Please design the floor of a small drone's electronics bay. It carries a video unit that runs hot, and it has to help cool it.

Take the plate's top face as z = 0 and the middle of the bay as origin. The unit is 33.5 mm square, turned 45 degrees to the craft, and stands on that face. It fixes by M2 screws from below on either a 25.5 or a 20 mm square, so those holes lie on the x and y axes. The craft's moulded body meets the same face with M2 threads at (±29.5, 0) and (0, ±27).

The ground is at z = -3, and nothing may touch it, screw heads of 1.3 mm included. The unit weighs under 35 g and sees shocks of ten times gravity, about 3.4 N. Air should reach the unit's underside. We build 1,500 craft a year.

Heat and the 3 mm to the ground decide this part. A plastic floor would insulate the unit, so I take 6061 aluminium sheet. At 0.8 mm, with 1.3 mm heads below it, 0.9 mm stays free above the ground.

It is flat, so laser cutting makes all of it in one pass with no tool to pay for. The outline runs between the four body screws with hollow sides and 3 mm ears. That saves mass and still covers the unit: the sides lie 19.4 mm from the middle, against 16.75 for the unit's edge.

Seven slots, 3 mm wide at 5 mm pitch, run parallel to the unit's edges and let air reach its underside. Four of them are cut short to leave metal round the screw holes. Both hole squares are there, so either pattern fits. All holes are 2.4 mm, because a moulded body doesn't hold its screw positions as closely as a laser does.

CAD program (FreeCAD, mm):

```python
"""Bottom plate. Carries the video unit and spreads its heat.
Drawn with its underside on z = 0; the top face, which is the brief's z = 0, lies at z = 0.8 here."""

import FreeCAD as App
import Part
from FreeCAD import Vector
from math import cos, radians, sin, sqrt

FLOOR_X, FLOOR_Y = 29.5, 27  # screws of the bottom plate
FLOOR_SCREWS = [(FLOOR_X, 0), (0, FLOOR_Y), (-FLOOR_X, 0), (0, -FLOOR_Y)]
M2_WIDE = 2.4  # where a cut piece meets the moulded body or a bought unit
STACK = 25.5  # video unit: M2 on a 25.5 mm square, set as a diamond
FLOOR_T, FLOOR_EAR_R, FLOOR_WAIST = 0.8, 3, 3.5
SMALL_STACK = 20  # video unit: M2 on a 20 mm square
VENT_W, VENT_PITCH, VENT_LENGTHS = 3, 5, (19, 13, 33, 33, 33, 13, 19)


def polar(r, angle):
    return r * cos(radians(angle)), r * sin(radians(angle))


def stack_holes(square):
    return [polar(square / sqrt(2), 90 * k) for k in range(4)]


def waist_arc(a, b):
    """Arc from a to b that bows in towards the middle of the plate."""
    inward = Vector(0, 0, 1).cross(b - a).normalize()
    return Part.Arc(a, (a + b) * 0.5 + inward * FLOOR_WAIST, b).toShape()


def slot(length, width, y):
    """Round-ended slot along x, centred on (0, y), as thick as the plate."""
    r = width / 2
    x = length / 2 - r
    a, b = Vector(-x, y - r, 0), Vector(x, y - r, 0)
    c, d = Vector(x, y + r, 0), Vector(-x, y + r, 0)
    wire = Part.Wire([
        Part.LineSegment(a, b).toShape(),
        Part.Arc(b, Vector(x + r, y, 0), c).toShape(),
        Part.LineSegment(c, d).toShape(),
        Part.Arc(d, Vector(-x - r, y, 0), a).toShape(),
    ])
    return Part.Face(wire).extrude(Vector(0, 0, FLOOR_T))


FLOOR_HOLES = FLOOR_SCREWS + stack_holes(STACK) + stack_holes(SMALL_STACK)

corners = [Vector(x, y, 0) for x, y in FLOOR_SCREWS]
outline = Part.Wire([waist_arc(a, b) for a, b in zip(corners, corners[1:] + corners[:1])])
profile = Part.Face(outline).makeOffset2D(FLOOR_EAR_R)
plate = profile.extrude(Vector(0, 0, FLOOR_T))

cutters = [Part.makeCylinder(M2_WIDE / 2, FLOOR_T, Vector(x, y, 0)) for x, y in FLOOR_HOLES]
for k, length in enumerate(VENT_LENGTHS):
    vent = slot(length, VENT_W, (k - len(VENT_LENGTHS) // 2) * VENT_PITCH)
    cutters.append(vent.rotated(Vector(0, 0, 0), Vector(0, 0, 1), 45))

result = plate.cut(cutters)
Part.show(result)
```
